Five shafts link four screw jacks to one motor so that a carrier's lifting table rises level, which makes 300 shafts a year. Each bridges two 14 mm gear shafts whose ends are 244 mm apart on one axis, through jaw couplings with 14 mm bores, 25 mm long hubs, 5 mm keyways and a 16 mm gap between shaft ends; 35 mm is free round the axis. It turns at 600 rpm indoors and carries up to 5 Nm in service, or 31 Nm for a moment if a jack jams.

With a 16 mm coupling gap at each end, the shaft is 244 - 2 x 16 = 212 mm long. One length fits all five places, so they are turned as a single batch from 19.05 mm C45 bar.

Only the ends are machined, to 13.97 mm over 27 mm. That is 2 mm more than the hub, so the coupling never runs against the step. The middle stays at bar size, which saves turning and keeps the shaft stiff in twist.

Each end has a seat for a 5 x 5 x 20 mm key, centred in the hub. Both seats are milled in one set-up and point the same way.

The key seat leaves a sound core of about 11 mm. At 31 Nm its shear stress is 16 x 31,000 / (π x 11³) = 119 MPa, which C45 bears without yielding. In service it is about 19 MPa.

CAD program (build123d, mm):

```python
"""Cross shaft."""

from build123d import *

KEY = 5
JACK_X = 400
LINE_D = 14
LINE_KEY_L = 20
GEAR_STUB = 78
WORM_STUB = 78
COUPLING_HUB = 25
COUPLING_GAP = 16
SHAFT_D, SHAFT_L, SHAFT_END = 19.05, JACK_X - WORM_STUB - GEAR_STUB - 2 * COUPLING_GAP, COUPLING_HUB + 2
KEY_IN = COUPLING_HUB / 2  # a key's middle, from its shaft's end


def outline(plane, points, r=0):
    with BuildSketch(plane) as sketch:
        Polygon(*points, align=None)
        if r:
            fillet(sketch.vertices(), r)
    return sketch.sketch


def lathe(points):
    """Half section of a round piece about z, as (radius, z)."""
    return outline(Plane.XZ, points)


def line_keys(*zs):
    """Keys or their seats in a shaft along z, toward +x."""
    with BuildSketch(Plane.YZ.offset(LINE_D / 2 - 3)) as keys:
        with Locations(*[(0, z) for z in zs]):
            SlotOverall(LINE_KEY_L, KEY, rotation=90)
    return keys.sketch


r, end, body = (LINE_D - 0.03) / 2, SHAFT_L / 2, SHAFT_D / 2
half = [(body, end - SHAFT_END), (r, end - SHAFT_END), (r, end - 0.5), (r - 0.5, end), (0, end)]
with BuildPart() as shaft:
    revolve(lathe([(x, -z) for x, z in half[::-1]] + half), Axis.Z)
    extrude(line_keys(KEY_IN - end, end - KEY_IN), KEY, mode=Mode.SUBTRACT)

result = shaft.part
```
